This lid closes the left reducer of a window cleaning robot and carries its drive motor. We need 60,000 a year.

Datum: midway between the track's wheel axes, x rearward, y off the glass, z outboard from the belt's middle, which makes the axes left-handed; mm.

- The plastic gear case ends at z 26, with 1.75 pilot holes at (-57.4, 5.5), (-33, 30.4) and (-10.8, -4.1). Its end toward the motor, at x -12.8, is open from y 9.7 to 26.1 and from z 11.8 up.
- Worm wheel: radius 12.6, up to z 28.5, at (-39.9, 5.5). It turns on a 3 mm pin that ends at z 31.5 and needs support there.
- Worm: 8.2 across, axis at y 21, z 26. Its bearing, 7 across, lies from x -48.4 to -51.4, half in the case, whose two shoulders hold it both ways.
- Motor: 27.7 across, 82 g, face at x -10.5, body to the rear. Boss 10 across and 2 high; M2.5 threads 8 either side of the axis, along z.

Motor torque is 8 mN m, 13 at peak, and the worm's thrust then 20 N either way. Grease inside, damp air outside; the motor loses about 3 W.

The motor hangs from its face alone, and any tilt there spoils the worm's mesh. A plastic flange would creep under warm screws. Zinc is some thirty times stiffer, carries the motor's heat away and can be die-cast with thin walls.

The flange is a 27.7 mm disc, about 2.1 mm thick, with a hole for the boss and two for the screws. It stands across the casting's draw, so a slide forms the motor's seat.

A plain disc wouldn't close the case's end: some 26 mm² would stay open inboard of it, up to 6 mm high in the corner toward the glass, and let grease out and damp air in. So the flange's inboard half is squared out to about y 8 and 27.8, where it laps the case's walls, and down to z 12, just clear of the case's floor. Slits of 0.1 to 0.2 mm remain, which a smear of grease fills at assembly.

The lid's roof is 1.6 mm thick and clears the worm wheel by 0.7 mm. A boss reaches down to 0.2 mm above the wheel, which limits its end play, and holds the pin's last 2.8 mm. The hole is blind, so grease stays in.

Over the worm runs a half-round roof of 4.5 mm radius, 0.4 mm clear of the thread. It narrows to 7 mm for the bearing, with a shoulder in front of it. Three ears take the screws to the case.

CAD program (CadQuery, mm):

```python
"""Left gear lid. The right one is built with z outboard and then mirrored, so the finished part's z points inboard: the brief's z 26 is -26 here."""

import math
import cadquery as cq

DRAFT = 1
LEAST_DRAFT = 0.6
BOSS = 6
SMALL_BOSS = 4.6
SMALL_CLEAR = 2.5
BELT_PITCH, BELT_TEETH, WHEEL_TEETH = 5, 45, 24
WHEELBASE = (BELT_TEETH - WHEEL_TEETH) * BELT_PITCH / 2
DRIVE = (-WHEELBASE / 2, 0)
WORM_BEARING = (3, 7, 3)  # ball bearing 683, which takes the worm's thrust both ways
SPUR_M = 0.7
GEAR_TEETH = 31
PINION_TEETH = 11
WORM_M = 0.6
WORM_WHEEL_TEETH = 40
WORM_D = 7
SPUR_CENTRES, CLUSTER_RISE = SPUR_M * (GEAR_TEETH + PINION_TEETH) / 2, 5.5
CLUSTER_ANGLE = 180 - math.degrees(math.asin(CLUSTER_RISE / SPUR_CENTRES))
CLUSTER = (DRIVE[0] + SPUR_CENTRES * math.cos(math.radians(CLUSTER_ANGLE)), CLUSTER_RISE)
WORM_Y = CLUSTER_RISE + (WORM_M * WORM_WHEEL_TEETH + WORM_D) / 2
WORM_SHOULDER = 35.4
WORM_WHEEL_HALF = 2.5
CASE_SPLIT = 26
GEAR_ROOM, CLUSTER_ROOM, CASE_WALL, CLUSTER_PIN = 11.6, 13.2, 1.7, (3, 11.5, 20)  # the pin's diameter, foot and length
TUNNEL_FRONT, TUNNEL_WALL, TUNNEL_LOW, TUNNEL_HALF, ROOF_R = -53.1, 5.7, 8, 6.8, 4.5
MOTOR_FACE, MOTOR_FLANGE, WORM_START = -10.5, 2.1, -13
BEARING_AT, BEARING_LIP = WORM_START - WORM_SHOULDER, 5.6  # its face toward the motor, and the bore of the shoulder in front of it
LID_ROOM, LID_TOP = 29.2, 30.8
LID_SCREWS = [(-57.4, 5.5), (-33, 30.4), (-10.8, -4.1)]
MOTOR_D = 27.7
MOTOR_BOSS = 10
MOTOR_SCREW = 8
FLANGE_LOW = 12  # the flange's inboard edge, 0.2 clear of the case's floor


def link(a, b, wide, z0, z1):
    """A round-ended bar from a to b."""
    dx, dy = b[0] - a[0], b[1] - a[1]
    return (
        cq.Workplane("XY", origin=((a[0] + b[0]) / 2, (a[1] + b[1]) / 2, z0))
        .slot2D(math.hypot(dx, dy) + wide, wide, math.degrees(math.atan2(dy, dx)))
        .extrude(z1 - z0)
    )


def lean(height, draft):
    return abs(height) * math.tan(math.radians(draft))


def prism(x0, x1, y0, y1, z0, z1, draft=DRAFT):
    """A rectangle extruded up from z0 to z1. It narrows toward z1 by the draft."""
    return (
        cq.Workplane("XY", origin=((x0 + x1) / 2, (y0 + y1) / 2, z0))
        .rect(x1 - x0, y1 - y0)
        .extrude(z1 - z0, taper=draft)
    )


def post(at, d, z0, z1, draft=LEAST_DRAFT):
    """A boss, pin or cored hole from its root z0 to its tip z1, where it is d across."""
    cone = cq.Solid.makeCone(
        d / 2 + lean(z1 - z0, draft), d / 2, abs(z1 - z0),
        cq.Vector(at[0], at[1], z0), cq.Vector(0, 0, math.copysign(1, z1 - z0)),
    )
    return cq.Workplane(obj=cone)


CHAMBERS = [(DRIVE, GEAR_ROOM), (CLUSTER, CLUSTER_ROOM)]


def worm_axis(x):
    """A workplane on the worm's axis, with z toward the front."""
    return cq.Workplane(cq.Plane((x, WORM_Y, CASE_SPLIT), (0, 0, 1), (-1, 0, 0)))


LID_TIES = [(LID_SCREWS[0], CLUSTER), (LID_SCREWS[1], (LID_SCREWS[1][0], WORM_Y)), (LID_SCREWS[2], DRIVE)]


def make_right_gear_lid():  # it carries the motor
    r, back, front = MOTOR_D / 2, MOTOR_FACE - MOTOR_FLANGE, TUNNEL_FRONT + TUNNEL_WALL
    pin, _, _ = CLUSTER_PIN
    tunnel_top = WORM_Y + TUNNEL_HALF

    # the motor's disc, squared out inboard to close the case's end
    x0, x1 = back - 1, MOTOR_FACE + 0.5
    deep = CASE_SPLIT - FLANGE_LOW
    narrowing = 2 * lean(deep, LEAST_DRAFT)
    square = (
        cq.Workplane("XY", origin=((x0 + x1) / 2, (TUNNEL_LOW + tunnel_top) / 2, FLANGE_LOW))
        .rect(x1 - x0 - narrowing, tunnel_top - TUNNEL_LOW - narrowing)
        .workplane(offset=deep)
        .rect(x1 - x0, tunnel_top - TUNNEL_LOW)
        .loft(ruled=True)
    )
    face = worm_axis(MOTOR_FACE + 1).circle(r).extrude(5).union(square)

    thin = back - 0.08 + lean(r + 1, LEAST_DRAFT)
    flange = (
        cq.Workplane("XZ", origin=(0, WORM_Y, 0))
        .polyline([
            (MOTOR_FACE, CASE_SPLIT - r - 1),
            (MOTOR_FACE, CASE_SPLIT + r + 1),
            (thin, CASE_SPLIT + r + 1),
            (back - 0.08, CASE_SPLIT),
            (thin, CASE_SPLIT - r - 1),
        ])
        .close()
        .extrude(r + 1, both=True)
        .intersect(face)
    )

    # the outside of the gear case's two round chambers, and the worm's tunnel
    lid = prism(TUNNEL_FRONT, back - 0.2, TUNNEL_LOW, tunnel_top, CASE_SPLIT, CASE_SPLIT + CASE_WALL, 0)
    for at, room in CHAMBERS:
        lid = lid.union(post(at, 2 * (room + CASE_WALL), CASE_SPLIT, CASE_SPLIT + CASE_WALL, DRAFT))
    lid = lid.union(post(CLUSTER, 2 * (CLUSTER_ROOM + CASE_WALL) - 0.4, CASE_SPLIT, LID_TOP))
    lid = lid.union(prism(TUNNEL_FRONT, back + 0.5, TUNNEL_LOW + 3, tunnel_top, CASE_SPLIT, LID_TOP))
    for at, toward in LID_TIES:
        lid = lid.union(link(at, toward, SMALL_BOSS, CASE_SPLIT, CASE_SPLIT + CASE_WALL))
    lid = (
        lid.union(worm_axis(back + 0.5).circle(ROOF_R + 1.1).extrude(back + 0.5 - front + 1.5))
        .cut(prism(-70, 0, -20, 40, 0, CASE_SPLIT, 0))
        .union(flange)
    )

    # the rooms for the cluster, the worm and its bearing
    lid = (
        lid.cut(post(CLUSTER, 2 * CLUSTER_ROOM, CASE_SPLIT, LID_ROOM))
        .cut(prism(front, back - 0.1, TUNNEL_LOW + 3 + CASE_WALL, tunnel_top - CASE_WALL, CASE_SPLIT, LID_ROOM))
        .cut(worm_axis(back).circle(ROOF_R).extrude(back - front))
        .cut(worm_axis(back).circle(WORM_BEARING[1] / 2).extrude(back - BEARING_AT + WORM_BEARING[2]))
        .cut(worm_axis(back).circle(BEARING_LIP / 2).extrude(back - BEARING_AT + WORM_BEARING[2] + 0.5))
    )

    # the cluster pin's boss
    lid = (
        lid.union(post(CLUSTER, BOSS, LID_ROOM + 0.5, CASE_SPLIT + WORM_WHEEL_HALF + 0.2))
        .union(post(CLUSTER, BOSS, LID_ROOM + 0.5, 33.2))
        .cut(cq.Workplane("XY", origin=(*CLUSTER, CASE_SPLIT)).circle((pin + 0.05) / 2).extrude(31.7 - CASE_SPLIT))
    )

    screws = (
        cq.Workplane("XY", origin=(0, 0, CASE_SPLIT))
        .pushPoints(LID_SCREWS)
        .circle(SMALL_CLEAR / 2)
        .extrude(LID_TOP - CASE_SPLIT)
    )

    # boss and screw holes of the 385 motor's face
    through = MOTOR_FLANGE + 1.1
    motor_boss = worm_axis(MOTOR_FACE + 1).circle(MOTOR_BOSS / 2 + 0.05).extrude(through)
    motor_screws = (
        worm_axis(MOTOR_FACE + 1)
        .pushPoints([(-MOTOR_SCREW, 0), (MOTOR_SCREW, 0)])
        .circle(1.4)
        .extrude(through)
    )
    return lid.cut(screws).cut(motor_boss).cut(motor_screws)


result = make_right_gear_lid().mirror("XY")
```
